Between the base and the seat of a shower stool there must be a firm support at each corner, with air round it. Four per stool makes 8,000 a year.

Measure from the axis of the M6 seat bolt that passes up through it; "out" is towards the nearest leg. Underneath is a level surface: an apron 22 wide, then from 24.5 out the top of the leg. Above, 8 higher, are the level floors of the seat's housings. The first is a groove 20.6 wide in a side board. From 30.5 out it continues into a rail, where it ends at a wall 50.3 out. Inwards there is free room for 95.

The part is glued to the apron. It locates the seat and takes 1,500 N when somebody drops onto that corner; that load comes through the rail. All neighbours are teak, wet daily.

A corner load should go straight down into the leg, so the piece has to reach under the rail. I make a flat teak bar 100 mm long, 20 mm wide and 8 mm thick, with the bolt hole in the middle. It ends 50 mm out, so 19.5 mm of it lies under the rail and over the leg. 1,500 N on 20 x 19.5 mm is 3.8 MPa.

The width leaves 0.3 mm on each side of the groove, and the end leaves 0.3 mm to the wall. That locates the seat and still lets the wood swell. The 7 mm hole gives the M6 bolt some play.

With the hole central and both faces flat, it can't be fitted the wrong way round. It is cut from planed strip, which keeps all four at one height so that the seat does not rock, and drilled in a jig.

CAD program (CadQuery, mm):

```python
"""Spacer. Flat, and alike every way round. It lies on side apron and leg, under the seat side and the rail's end."""

import cadquery as cq

SPACER_W, SPACER_L, SPACER_T = 20, 100, 8
BOLT_HOLE = 7

spacer = (
    cq.Workplane("XY")
    .box(SPACER_W, SPACER_L, SPACER_T, centered=(True, True, False))
    .faces(">Z")
    .workplane(origin=(0, 0, SPACER_T))
    .hole(BOLT_HOLE)
)

result = spacer
```
